- Holds the shape of a drone's tail panel ahead of its control surface; two in each of two panels, 480 a year.
- Datum: hinge line y = 0, y forward, panel's mid-plane z = 0, in mm.
- Panel section: symmetric, 18.7 thick, leading edge at y = 104, trailing edge at -52. Skins are 0.7 thick and lie on it above and below.
- A 10 mm spar tube passes at y = 74.
- An upright spar closes the panel at the back, front face at y = 9.5.
- A 3 mm strip backs the skins' joint at the leading edge; its back is at y = 97 and it goes in from the front.
- Foam ties, 3 thick, butt against the rib's faces at y = 42.
- One panel lifts about 16 N; a rib takes half of that.

With 8 N to carry, the rib is there for shape and for gluing. Plywood of 2 mm is enough, and it is cut flat by laser. The section is symmetric, so one part fits both panels either way up.

The outline lies 0.85 mm inside the panel's surface: 0.7 mm of skin and 0.15 mm of glue. It ends square at y = 9.5 against the rear spar.

The spar hole is 10.1 mm, for glue. It leaves about 3 mm of plywood above and below, so the rib stays closed round the tube and can be threaded on from the end.

At the front the tip is cut off, and a slot 3.15 mm high and 3.8 mm deep holds the leading strip midway between the skins.

A slot of 40 × 8 mm in the middle saves weight. The foam ties are taller than it, so they still find plywood to bond to above and below.

The part in build123d (millimetres):

```python
"""Tail rib."""

import math
from build123d import *

BOND = 0.15  # between a shell and the ribs inside it
PLY = 3
THIN_PLY = 2
CAMBER = 0.03
EDGE_HALF = 0.5
GLUE = 0.1  # play on the diameter of a tube that is bonded or plugged in
NOSE_SLOT = 3.8
TAIL_LE, TAIL_THICK = 104, 18.7
TAIL_SKIN = 0.7
TAIL_WEB_Y = 42
TAIL_NOSE_BACK = 7
TAIL_SPAR_Y = 74
TAIL_SPAR_D = 10
SURFACE_CHORD = 52
HINGE_SPAR_Y = 8.5
SLOT_PLAY = 0.15


def foil_point(s, chord, thickness, camber, inset=0.0):
    """A point of a NACA four-digit section, from its leading edge: s runs from -1 (trailing edge, below) to 1 (above)."""

    def at(s):
        u = s * s
        mean = camber * ((0.8 * u - u * u) / 0.16 if u < 0.4 else (0.2 + 0.8 * u - u * u) / 0.36)
        half = 5 * thickness * (0.2969 * s + math.copysign(u, s) * (-0.126 - 0.3516 * u + 0.2843 * u**2 - 0.1036 * u**3))
        return Vector(0, -chord * u, chord * (mean + half) + EDGE_HALF * s * u)

    way = (at(s + 1e-4) - at(s - 1e-4)).normalized()
    return at(s) + Vector(0, -way.Z, way.Y) * inset


def foil(x, le, te, thickness, camber=CAMBER, inset=(0, 0), back=1.0):
    """A closed section across X, set in by (above, below), and ending at the share back of its chord."""
    spots = [k / 12 * math.sqrt(back) for k in range(-12, 13)]
    depth = lambda s: inset[1] + (inset[0] - inset[1]) * min(max(s * 6 - 0.3, 0), 1)
    points = [Vector(x, le, 0) + foil_point(s, le - te, thickness, camber, depth(s)) for s in spots]
    return Wire([Edge.make_spline(points, parameters=list(range(25))), Edge.make_line(points[-1], points[0])])


def tail_foil(x, le=TAIL_LE, te=-SURFACE_CHORD, thick=TAIL_THICK, inset=0.0, back=1.0):
    return foil(x, le, te, thick / (le - te), 0, (inset, inset), back)


def tail_rib_outline(end):
    with BuildSketch() as outline:
        add(Plane.YZ.to_local_coords(Face(tail_foil(0, inset=TAIL_SKIN + BOND, back=0.85))))
        with Locations((end, 0)):
            Rectangle(200, 40, align=(Align.MAX, Align.CENTER), mode=Mode.SUBTRACT)
        with Locations((TAIL_SPAR_Y, 0)):
            Circle((TAIL_SPAR_D + GLUE) / 2, mode=Mode.SUBTRACT)
        with Locations((TAIL_LE - TAIL_NOSE_BACK, 0)):
            Rectangle(20, PLY + SLOT_PLAY, align=(Align.MIN, Align.CENTER), mode=Mode.SUBTRACT)
            with Locations((NOSE_SLOT, 0)):
                Rectangle(20, 40, align=(Align.MIN, Align.CENTER), mode=Mode.SUBTRACT)
        with Locations((TAIL_WEB_Y, 0)):
            SlotOverall(40, 8, mode=Mode.SUBTRACT)
    return outline.sketch


with BuildPart() as rib:
    with BuildSketch(Plane.YZ):
        add(tail_rib_outline(HINGE_SPAR_Y + THIN_PLY / 2))
    extrude(amount=THIN_PLY / 2, both=True)

result = rib.part
```
